- One of four legs of a spraying drone that weighs 38 kg full. This one is at the right rear.
- Datum: the ground, z = 0; the drone's middle plane, x = 0, with the right side negative; the middle of the rotors, y = 0, with y rearward.
- Top: bolts to a frame beam whose flat outer face is at x = -125, from z = 249 to 301. M5 threads at y = 253 and 301, z = 262 and 288. The bolts need their full preload for years.
- Bottom: a foot whose top is at z = 18. Its upright fin has its outer face at x = -262, and takes two 4.2 mm thread-forming screws from the inside at y = 448, z = 26 and 37.
- Load: 95 N upward at the foot when standing, 285 N in a hard landing.
- Mud, rain, fertiliser and spray.
- Yearly need: 3,000.

The foot's fin lies 137 mm outboard of the beam and 171 mm behind the middle of the bolts, so the leg has to lean two ways while its section shrinks toward the ground. That shape is awkward in tube and simple in a mould, so I choose glass-filled nylon.

It is a channel open toward the drone's middle, with walls 3.8 mm thick, measured level, and cross ribs about 2 mm thick at eight heights, which keep its flanges from spreading. Just below the beam, at z = 246, it is 24 mm deep and 92 mm wide. The standing load bends it there with about 95 N x 130 mm = 12 N m sideways and 15 N m lengthwise, roughly 12 MPa in all, and three times that in a hard landing.

Nylon creeps under a bolt head. The four 12 mm bosses therefore have 8 mm holes for aluminium sleeves, moulded in, that carry the preload straight to the beam. Below, two blind pilot holes take the foot's screws in 15 mm of depth.

The model, in build123d:

```python
"""Right rear leg."""

import math
from functools import cache
from build123d import *

def corners(x, y, at=(0, 0)):
    return [(at[0] + i * x, at[1] + j * y) for i in (1, -1) for j in (1, -1)]


def slope(angle):
    return math.tan(math.radians(angle))


ARM_Z = 275
DRAFT = 1
WALL = 2  # how far inside the outboard face bosses and ties start; also half a tie's thickness
PILOT = {2.9: 2.3, 4.2: 3.3}  # for thread-forming screws
REAR_LEG = [(298, 125, 228, 312, 24, 0), (246, 125, 240, 332, 24, 0), (208, 146, 292, 356, 28, -0.2), (62, 243, 412, 452, 20, -0.2), (44, 262, 428, 464, 15, 0), (18, 262, 432, 464, 15, 0)]
REAR_LEG_BOLTS = corners(24, 13, (277, ARM_Z))
REAR_LEG_WALLS = [(3.8, 3.8)] * 6
LEG_END, LEG_RIB, LEG_SIDE = 3.2, 2.2, 0.16
LEG_BOSS, LEG_SLEEVE = 12, (5.3, 8)  # metal sleeves take the bolts' preload off the nylon
LEG_RIBS = [275, 238, 200, 172, 144, 116, 88, 56]
FOOT_Y = (-318, 448)
FOOT_SCREWS = [(0, 26), (0, 37)]
CUT = Mode.SUBTRACT
FRONT = Plane.XZ  # x across, z up; heights on it run toward the nose
SIDE = Plane.YZ


def outline(points, radius=0, inset=0, symmetric=False):
    if symmetric:
        points = [*points, *((-x, y) for x, y in reversed(points) if x)]
    if sum(a[0] * b[1] - b[0] * a[1] for a, b in zip(points, [*points[1:], points[0]])) < 0:
        points = points[::-1]
    with BuildSketch() as sketch:
        Polygon(*points, align=None)
        if inset:
            offset(amount=-inset, kind=Kind.INTERSECTION)
        if radius:
            fillet(sketch.vertices(), radius)
    return sketch.sketch


def oblong(x0, x1, y0, y1, radius=0):
    return outline([(x0, y0), (x1, y0), (x1, y1), (x0, y1)], radius)


def pins(points, d, z0, z1, draft=0, mode=Mode.ADD, on=Plane.XY):
    """Round posts, d across at z0, that narrow by the draft toward z1."""
    high = abs(z1 - z0)
    with Locations([on.location * Pos(x, y, (z0 + z1) / 2) * Rot(180 * (z1 < z0), 0, 0) for x, y in points]):
        if draft:
            Cone(d / 2, d / 2 - high * slope(draft), high, mode=mode)
        else:
            Cylinder(d / 2, high, mode=mode)


def holes(points, d, z0, z1, draft=0, on=Plane.XY):
    pins(points, d, z0, z1, draft, CUT, on)


def pilots(points, screw, z0, z1, on=Plane.XY):
    """Moulded holes for thread-forming screws, which enter at z0."""
    holes(points, PILOT[screw] + 0.05, z0, z1, 0.6, on)


def prism(sketch, z0, z1, draft=0, mode=Mode.ADD, on=Plane.XY):
    """The sketch at z0, extruded to z1, narrowing by the draft."""
    with BuildPart() as tool:
        extrude(sketch, abs(z1 - z0), dir=(0, 0, 1), taper=draft)
        if z1 < z0:
            mirror(about=Plane.XY, mode=Mode.REPLACE)
    add(tool.part.moved(on.location * Pos(0, 0, z0)), mode=mode)


def trim(point, normal):
    """Cuts off all that lies beyond the point along the normal."""
    split(bisect_by=Plane(point, z_dir=normal), keep=Keep.BOTTOM)


def leg_section(row, web=0, flange=0):
    z, x, y0, y1, deep, turn = row
    near, far = (-2, deep - web) if web else (0, deep)
    y0, y1, middle = y0 + flange, y1 - flange, (y0 + y1) / 2
    bevel = 1.5 if web else 3.5
    side = [(near, near * LEG_SIDE), (far - bevel, (far - bevel) * LEG_SIDE), (far, far * LEG_SIDE + bevel)]
    points = [(d, y0 + e) for d, e in side] + [(d, y1 - e) for d, e in reversed(side)]
    return Face(Wire.make_polygon([(x + d + turn * (y - middle), y, z) for d, y in points]))


def leg_x(rows, z):
    a, b = next((a, b) for a, b in zip(rows, rows[1:]) if a[0] >= z >= b[0])
    return a[1] + (b[1] - a[1]) * (a[0] - z) / (a[0] - b[0])


def leg(rows, walls, bolts, foot_y):
    """A ribbed channel, open toward the middle of the drone."""
    top, bottom = rows[0], rows[-1]
    screws = [(foot_y + y, z) for y, z in FOOT_SCREWS]
    with BuildPart() as room:
        loft([leg_section(row, *wall) for row, wall in zip(rows, walls)], ruled=True)
        for z, half in [(top[0], LEG_END), *((z, LEG_RIB / 2) for z in LEG_RIBS), (bottom[0], LEG_END)]:
            x = leg_x(rows, z)
            prism(outline([(x - 20, z - half + 0.4), (x + 55, z - half - 0.6), (x + 55, z + half + 0.6), (x - 20, z + half - 0.4)]), -500, 500, mode=CUT, on=FRONT)
    with BuildPart() as part:
        loft([leg_section(row) for row in rows], ruled=True)
        add(room.part, mode=CUT)
        trim((top[1], 0, top[0] - 0.1), (0.03, 0, 1))
        trim((bottom[1] - 1, 0, bottom[0]), (0.015, 0, -1))
        pins(bolts, LEG_BOSS, top[1] + top[4] - WALL, top[1], 0.6, on=SIDE)
        for y, z in bolts[::2]:  # ties to the end wall
            prism(oblong(y - WALL, y + WALL, z, top[0] - WALL), top[1] + top[4] - WALL, top[1] + 1, 0.6, on=SIDE)
        holes(bolts, LEG_SLEEVE[1], top[1], top[1] + top[4], on=SIDE)
        pins(screws, 7.6, bottom[1] + bottom[4] - 1, bottom[1], DRAFT, on=SIDE)
        pilots(screws, 4.2, bottom[1], bottom[1] + 12.6, SIDE)
    return part.part


@cache
def make_left_rear_leg():
    return leg(REAR_LEG, REAR_LEG_WALLS, REAR_LEG_BOLTS, FOOT_Y[1])


part = make_left_rear_leg()
about = SIDE

with BuildPart() as other:
    add(part)
    mirror(about=about, mode=Mode.REPLACE)

result = other.part
```
